This part closes the top front of a small robot over a turning roller, and a motor and camera hang from it.

Datum: the middle between the side plates, and the front ends of two rails.

- The rails are square tubes 12 mm wide, centred 69 mm to each side. Each has M3 threads 18 and 101 mm back.
- The side plates' inner faces are 150 mm apart and rise past the cover.
- The motor and camera mounts hang on four M3 studs, 9 mm right and 21 mm left of the middle, 8 and 43 mm back. Allow 0.4 kg for them, at 2 g.
- The motor drives a gear below and behind it. The mounts must shift about 0.8 mm fore and aft to set the mesh, and sag must stay well under the gears' 1 mm backlash.
- A switch stands 117 mm back.
- One a year, indoors.

Stiffness decides the material. Taken as a beam 138 mm long between the rails, a sheet 1.5 mm thick and 106 mm wide sags 0.21 mm under 8 N in aluminium, a fifth of the backlash. A plastic sheet of that thickness, some 35 times softer, would sag about 7 mm and jam the gears, since the motor sinks toward the gear below it.

So it is one flat piece of 5052 sheet, laser-cut, deburred and painted. Nothing needs a bend, because the rails carry both side edges. It is 149.4 mm wide, which leaves 0.3 mm to each side plate, and ends 11 mm before the switch.

Four round 3.4 mm holes fix it to the rails. The four holes for the studs are slots of the same width that give 0.8 mm each way, fore and aft. The motor can be slid into mesh and clamped, while the cover itself stays put.

The model, in CadQuery:

```python
"""Cover. X runs to the left from the middle, Y rearward from 2 mm behind the rails' front ends, Z up from the rails' tops."""

import cadquery as cq

M3_CLEAR = 3.4
HALF = 75
BLOCK_W = 12
BLOCK_X = HALF - BLOCK_W / 2
COVER_Y = (-2, 104)
COVER_T = 1.5
COVER_SCREW_Y = (16, 99)
MOUNT_X, MOUNT_Y = (-9, 21), (6, 41)
MESH_SET = 0.8

COVER_SCREWS = [(s * BLOCK_X, y) for y in COVER_SCREW_Y for s in (1, -1)]
MOUNT_SCREWS = [(x, y) for x in MOUNT_X for y in MOUNT_Y]

cover = (
    cq.Workplane("XY", origin=(0, COVER_Y[0], 0))
    .box(2 * (HALF - 0.3), COVER_Y[1] - COVER_Y[0], COVER_T, centered=(True, False, False))
    .copyWorkplane(cq.Workplane("XY"))
    .pushPoints(COVER_SCREWS)
    .circle(M3_CLEAR / 2)
    .cutBlind(COVER_T)
    .copyWorkplane(cq.Workplane("XY"))
    .pushPoints(MOUNT_SCREWS)  # for the mounts' studs, long fore and aft
    .slot2D(2 * MESH_SET + M3_CLEAR, M3_CLEAR, 90)
    .cutBlind(COVER_T)
)

result = cover
```
